A field robot's welded frame has two steel rails, 80 mm high, whose inner faces stand 740 mm apart. This part ties them together at seven stations, flush with them above and below. At four stations a wheel bracket outside the rail puts up to 1.1 kN m of bending into each end. At three stations a battery tray or camera bar hangs from M8 screws driven from below, 300 mm to each side of the middle. The frame lives in dust and rain. The shop needs 140 a year and wants one part number.

The part has to carry end moments between two rails and offer threads where the wall is too thin to tap. Rectangular S235 tube, 80 x 40 x 3, stands on edge: it matches the rails' height, welds all round, and is cheap to saw to 740 mm.

Two 11 mm holes at ±300 take M8 rivet nuts and go through the lower wall only. All seven pieces are drilled alike, though only three carry nuts, so there is nothing to sort. Holes through both walls would leave no wrong way up, but those three would trap rain: it would enter by the open upper holes, while nut and screw stop the lower ones, and the tube would rust from inside. So every piece is welded in with its holes down, where the four without nuts can drain. Two pins in the welding jig enter the holes, and a piece laid upside down doesn't seat.

The holes are the weakest section. There the tube keeps a section modulus of about 11,200 mm³, so 1.1 kN m gives 98 MPa against a yield of 235.

The part in CadQuery (millimetres):

```python
"""Cross member."""

import cadquery as cq


def pair(half):
    return (-half, half)


TUBE_H = 80
TUBE_W = 40
TUBE_WALL = 3
RAIL_X = 390
CROSS_HOLES_X = pair(300)
RIVNUT_D = 11
length = 2 * RAIL_X - TUBE_W
hole_xs = CROSS_HOLES_X

outer = cq.Workplane("XY").box(length, TUBE_W, TUBE_H).edges("|X").fillet(2 * TUBE_WALL)
inner = (
    cq.Workplane("XY")
    .box(length, TUBE_W - 2 * TUBE_WALL, TUBE_H - 2 * TUBE_WALL)
    .edges("|X")
    .fillet(TUBE_WALL)
)

# through the lower wall only: the upper one keeps the rain out
holes = (
    cq.Workplane("XY", origin=(0, 0, -TUBE_H / 2))
    .pushPoints([(x, 0) for x in hole_xs])
    .circle(RIVNUT_D / 2)
    .extrude(8, both=True)
)

result = outer.cut(inner).cut(holes)
```
